Design the bracket that hangs a robot's rocking wheel arm under its chassis. Measure from the pivot axis, which runs across the robot.

- The chassis plate's flat underside lies 88 mm above the axis. It is 4 mm thick, reachable from above, and can be drilled to suit.
- The arm turns on a 16 mm steel pin. Its boss is 32 mm wide over the bushes' flanges, and it swings by less than 6 degrees either way.
- Chassis ribs leave 62 mm along the direction of travel.
- A belly plate lies 22 mm below the axis; it is fitted later.

The worst load is 1,900 N upward from the arm, with a tilting moment of 60 N m about the direction of travel, because the wheel stands outside the arm. The pin must not turn in the bracket, and its axis must stay square to the robot within 0.1 degrees after a repair. Yearly need: 4,000.

Seen along the direction of travel, the bracket is the same U all the way through, so it is sawn from a 6061-T6 extrusion and only drilled, reamed and tapped.

The gap is 32.6 mm, which leaves the arm 0.6 mm of play. The usual tolerance on an extruded gap this deep and open can use all of that up and pinch the arm, so the extrusion's drawing must hold the gap to ±0.4 mm at the pin. Each leg is 12 mm thick. The moment puts 60 / 0.0446 = 1,345 N on one leg on top of its 950 N, so the 16 mm bore bears 2,295 / (16 x 12) = 12 MPa. Both bores are reamed in line.

Four M6 threads, 16 mm deep, enter the tops of the legs, straight above the load. Screws alone would let the bracket twist in their clearance holes, so two 6 mm dowels, 42 mm apart, fix its direction. The 14 mm roof gives them length to sit in. In the chassis the rear dowel takes a reamed 6.02 mm hole, and the front one a slot 6.04 mm wide that points at it. The bracket can then shift by 0.01 mm at one and 0.02 mm at the other, which turns it by 0.03 / 42, or 0.04 degrees.

At 56 mm long it keeps 3 mm from each rib. The legs end 17 mm below the axis, 5 mm above the belly plate, and one is tapped M5 from below for a set screw that stops the pin turning.

The model, in build123d:

```python
"""Clevis."""

import math
from build123d import *

SIDES = (1, -1)
UP = (0, 0, 1)
DOWN = (0, 0, -1)
RIGHT = (-1, 0, 0)
PITCH = {3: 0.5, 4: 0.7, 5: 0.8, 6: 1, 8: 1.25}
CORE = {3: 2.5, 4: 3.3, 5: 4.2, 6: 5, 8: 6.8}
WING_Z = 144
CAST = 4
PIVOT_Z = 52
PIN_D = 16
CLEVIS_GAP, CLEVIS_LEG, CLEVIS_L, CLEVIS_ROOF, CLEVIS_TOE, CLEVIS_HOLES = 32.6, 12, 56, 14, 17, (44.6, 36)
DOWEL_D = 6
DOWEL_Y = 21
UNDER_Z = WING_Z - CAST


def tan(degrees):
    return math.tan(math.radians(degrees))


def grid(size, at=(0, 0)):
    """The four corners of a hole pattern."""
    return [(at[0] + s * size[0] / 2, at[1] + t * size[1] / 2) for s in SIDES for t in SIDES]


def facing(point, way):
    return Plane(origin=point, z_dir=way).location


def oblong(w, h, r=0.0, at=(0, 0)):
    with BuildSketch() as outline:
        with Locations(at):
            RectangleRounded(w, h, r) if r else Rectangle(w, h)
    return outline.sketch


def prism(outline, start, end, draft=0.0, bevel=0.0, plane=Plane.XY):
    """The outline drawn from start to end along the plane's normal, narrowing by draft; bevel cuts the far edge."""
    with BuildPart() as solid:
        face = outline.faces()[0].moved(Location((0, 0, start)))
        extrude(face if end > start else -face, amount=abs(end - start), dir=(0, 0, 1 if end > start else -1), taper=draft)
        if bevel:
            chamfer(solid.edges().group_by(Axis.Z)[-1 if end > start else 0], bevel)
    return solid.part.moved(plane.location)


def turned(profile):
    """A body of revolution about z from (radius, z) corners."""
    with BuildPart() as solid:
        with BuildSketch(Plane.XZ):
            Polygon(*profile, align=None)
        revolve(axis=Axis.Z)
    return solid.part


def drilled(at, along, d, depth, **more):
    """One line of a hole table."""
    return {"at": tuple(at), "along": tuple(along), "d": d, "depth": depth, **more}


def tapped(at, along, size, depth):
    """A metric thread so deep, in a hole drilled three pitches deeper."""
    return drilled(at, along, CORE[size], depth + 3 * PITCH[size], tap=size, tap_depth=depth)


def tapped_through(at, along, size, thickness):
    return tapped(at, along, size, thickness + 2 * PITCH[size])


def bores(table):
    """What the holes of a table take away."""
    solids = []
    for hole in table:
        r, deep = hole.get("ream", hole["d"]) / 2, hole["depth"]
        mouth = hole.get("tap", 2 * r) / 2
        sunk = hole.get("countersink", 0) / 2
        side = [(sunk, 0), (mouth, sunk - mouth)] if sunk else [(mouth, 0)]
        if "tap" in hole:
            side += [(mouth, hole["tap_depth"]), (r, hole["tap_depth"])]
        profile = [(0, -0.5), (side[0][0], -0.5), *side, (r, deep), (0, deep + r * tan(31))]
        solids.append(turned(profile).moved(facing(hole["at"], hole["along"])))
    return solids


CLEVIS_W, CLEVIS_TOP = CLEVIS_GAP + 2 * CLEVIS_LEG, UNDER_Z - PIVOT_Z
CLEVIS_TABLE = [
    *[tapped((*at, CLEVIS_TOP), DOWN, 6, 16) for at in grid(CLEVIS_HOLES)],
    *[drilled((0, t * DOWEL_Y, CLEVIS_TOP), DOWN, DOWEL_D - 0.2, CLEVIS_ROOF + 3, ream=DOWEL_D - 0.02, countersink=DOWEL_D + 1) for t in SIDES],
    tapped_through((CLEVIS_HOLES[0] / 2, 0, -CLEVIS_TOE), UP, 5, CLEVIS_TOE - PIN_D / 2),  # a set screw keeps the pin from turning
    drilled((CLEVIS_W / 2, 0, 0), RIGHT, PIN_D - 0.5, CLEVIS_W + 3, ream=PIN_D, countersink=PIN_D + 1),
]


def clevis_section():
    with BuildSketch() as section:
        add(oblong(CLEVIS_W, CLEVIS_TOP + CLEVIS_TOE, at=(0, (CLEVIS_TOP - CLEVIS_TOE) / 2)))
        add(oblong(CLEVIS_GAP, 2 * CLEVIS_TOP, 6, (0, -CLEVIS_ROOF)), mode=Mode.SUBTRACT)
        fillet(section.vertices().filter_by(lambda v: v.Y < 0 or v.Y > CLEVIS_TOP - 1), 1)
    return section.sketch


with BuildPart() as clevis:
    add(prism(clevis_section(), -CLEVIS_L / 2, CLEVIS_L / 2, plane=Plane.XZ))
    add(bores(CLEVIS_TABLE), mode=Mode.SUBTRACT)

result = clevis.part
```
